A hydraulic power unit of about 280 kg, full of oil, slides into a machine bench on two flat feet, each 50 mm wide and 8 mm thick, that run along steel tubes 60 mm wide. At the far end, where no one can reach a screw, something on each tube must stop the foot and hold it down when the machine is jolted on a truck, with about 700 N upward at each foot; the tank's wall rises 31 mm behind the foot's leading end. The unit must slide out again for service, and 400 of these holders are needed a year.

A fixed hook does the job of a screw that nobody could reach: the foot simply runs in under it. It is laser cut from 12 mm S235 as a flat profile, 50 mm long and 22 mm high, and welded upright on the tube.

Its throat is 8.5 mm high, 0.5 mm more than the foot, so the unit slides in freely but cannot lift noticeably. The back of the throat is the end stop, with 1 mm of room so that the screws at the other end set the position.

The lip reaches 19 mm over the foot and stays 12 mm clear of the tank's wall. Its underside slopes up over the last 6 mm and catches a foot that arrives slightly high.

With 700 N at the tip, the 13.5 mm high lip bends with 700 x 20 / 364 = 38 MPa, far below yield.

The model, in CadQuery:

```python
"""Tank hook."""

import cadquery as cq

TANK_FOOT_T = 8
TANK_SIZE = (900, 500, 240)
TANK_FOOT_L = TANK_SIZE[1] + 62
TANK_HOOK_T = 12

throat = -TANK_FOOT_L / 2 - 1
hook = (
    cq.Workplane("YZ")
    .polyline([
        (throat - 30, -TANK_FOOT_T),
        (throat, -TANK_FOOT_T),
        (throat, 0.5),
        (throat + 14, 0.5),
        (throat + 20, 4),
        (throat + 20, 14),
        (throat - 30, 14),
    ])
    .close()
    .extrude(TANK_HOOK_T / 2, both=True)
    .edges("|X and >Z")
    .fillet(3)
)

result = hook
```
